Around the eyepiece of a camera's finder, the user's brow and glasses need a soft rim that also keeps out side light, and that can be taken off by sliding it up. In mm from the eyepiece's centre, and back from its frame, the frame is 44 wide and reaches 14.3 down and 13.9 up, with its upper corners cut off; on it stands a flange 27 wide and 18 high, from 1.3 to 2.5 back, with a view of 22.6 x 15.6 through it. The cup sits on a stiff fork 1.2 thick that slides in behind the flange, and must click home; the camera may also lie on its rim, there is room to 10 mm back, and 200,000 are needed a year.

Skin, sweat and sun speak for EPDM rubber. It is compression moulded, with a core for the channel, and glued to the fork, which does the stiff work of sliding.

**Outside:** the cup follows the eyepiece frame, 0.5 mm inside its widest outline, and ends 8.5 mm back. The rim is rounded by 3.5 mm, about all that its upper and lower walls allow, so neither a brow nor a table meets its outer edge. The inner edge, round the opening, is not rounded; a brow can touch it, but it is a blunt corner of 103 degrees or more in soft rubber.

**Opening:** it flares from 21.4 x 15 to 32 x 19 mm. At the flange's end it is already 24.5 x 16.2 mm, and so clears the view.

**Catch:** a pocket takes the flange with 0.2 mm round it, and is 0.2 mm too shallow, so the rubber presses and doesn't rattle. Below the pocket the channel runs out to the lower edge, 0.4 mm shallower still. This step clicks in under the flange, and gives way when the cup is pushed up.

CAD program (CadQuery, mm):

```python
"""Eyecup. The floor of its pocket presses on the end of the flange (RAILS), and a step clicks in under this."""

import cadquery as cq

HUMP_BACK = -29.8
FINDER_Z = 82.5
EYEPIECE_BACK = -35.5
EYECUP_BACK = -44
EYECUP_R = 3.5
EYEPIECE = [(-22, 68.2), (22, 68.2), (22, 87), (18.4, 96.4), (-18.4, 96.4), (-22, 87)]
EYEPIECE_RADII = (5, 8, 4)  # bottom, side and top corners
RAILS = (27, 18)
RAIL_T = 1.2
CUP_FRAME_T = 1.2

EYEPIECE_PLAN = [(x, z - FINDER_Z) for x, z in EYEPIECE]
EYEPIECE_DEPTH = HUMP_BACK - EYEPIECE_BACK
RAIL_END = EYEPIECE_DEPTH + CUP_FRAME_T + 0.1 + RAIL_T

depth, rails = EYEPIECE_BACK - EYECUP_BACK, RAIL_END - EYEPIECE_DEPTH
inset = 0.5
bottom_r, side_r, top_r = [r - inset for r in EYEPIECE_RADII]

cup = (
    cq.Workplane("XY", origin=(0, 0, CUP_FRAME_T))
    .polyline(EYEPIECE_PLAN)
    .close()
    .offset2D(-inset, "intersection")
    .extrude(depth - CUP_FRAME_T)
    .edges("|Z and (not (<Y or >Y))")
    .fillet(side_r)
    .edges("|Z and >Y")
    .fillet(top_r)
    .edges("|Z and <Y")
    .fillet(bottom_r)
    .faces(">Z")
    .edges()
    .fillet(EYECUP_R)
)

rail_pocket = (
    cq.Workplane("XY")
    .rect(RAILS[0] + 0.4, RAILS[1] + 0.4)
    .extrude(rails - 0.2)
    .edges("|Z")
    .fillet(1.2)
)
step_pocket = cq.Workplane("XY").center(0, -10).rect(RAILS[0] + 0.4, 20).extrude(rails - 0.6)

window_front = cq.Sketch().rect(21.4, 15).vertices().fillet(3)
window_back = cq.Sketch().rect(32, 19).vertices().fillet(6)
window = (
    cq.Workplane("XY")
    .placeSketch(window_front, window_back.moved(cq.Location(cq.Vector(0, 0, depth))))
    .loft(ruled=True)
)

result = cup.cut(rail_pocket).cut(step_pocket).cut(window)
```
